The open ends of carbon tubes on a drone's landing gear need covering: they are sharp, and they let in dirt. The tubes are 8 mm outside and 6 mm inside. On some of them a soft foam sleeve, 38 mm across, ends 7 mm short of the tube's end and must not creep off. On the others, sliding rubber grommets must not run off the end.

The covers are pushed on by hand and have to stay on through vibration and hard landings, outdoors from -10 to 40 °C. Each aircraft takes eight, so we need 24,000 a year.

EPDM stands sun and frost, and it stretches over the tube, so the cap needs no glue. The bore is 7.6 mm on an 8 mm tube: about 5% stretch, enough to grip and still easy to push on.

The cap reaches 7 mm along the tube, so its mouth meets the foam sleeve and holds it. The mouth is 11 mm across, which leaves a 1.7 mm wall as the stop for sleeve or grommet. The end wall is 1.5 mm thick and covers the tube's cut edge, and its outer edge is rounded by 1.5 mm.

It is pressed in a mould parted at the mouth. The outside narrows by 0.3 mm toward the closed end so that the cap leaves the cavity. A 0.3 mm chamfer inside the mouth helps to start it on the tube.

The model, in build123d:

```python
"""Tube cap. The tube's end bears on z = 0 from above."""

from build123d import *

EDGE = 0.3
TUBE_OD = 8
CAP_L = 7
CAP_WALL = 1.5
RUBBER_BORE = TUBE_OD - 0.4
UP = (Align.CENTER, Align.CENTER, Align.MIN)

with BuildPart() as cap:
    with Locations((0, 0, -CAP_WALL)):
        Cone(TUBE_OD / 2 + CAP_WALL - 0.15, TUBE_OD / 2 + CAP_WALL, CAP_L + CAP_WALL, align=UP)
    fillet(cap.edges().group_by(Axis.Z)[0], CAP_WALL)
    Cylinder(RUBBER_BORE / 2, CAP_L, align=UP, mode=Mode.SUBTRACT)
    chamfer(cap.edges().group_by(Axis.Z)[-1].sort_by(SortBy.LENGTH)[0], EDGE)

result = cap.part
```
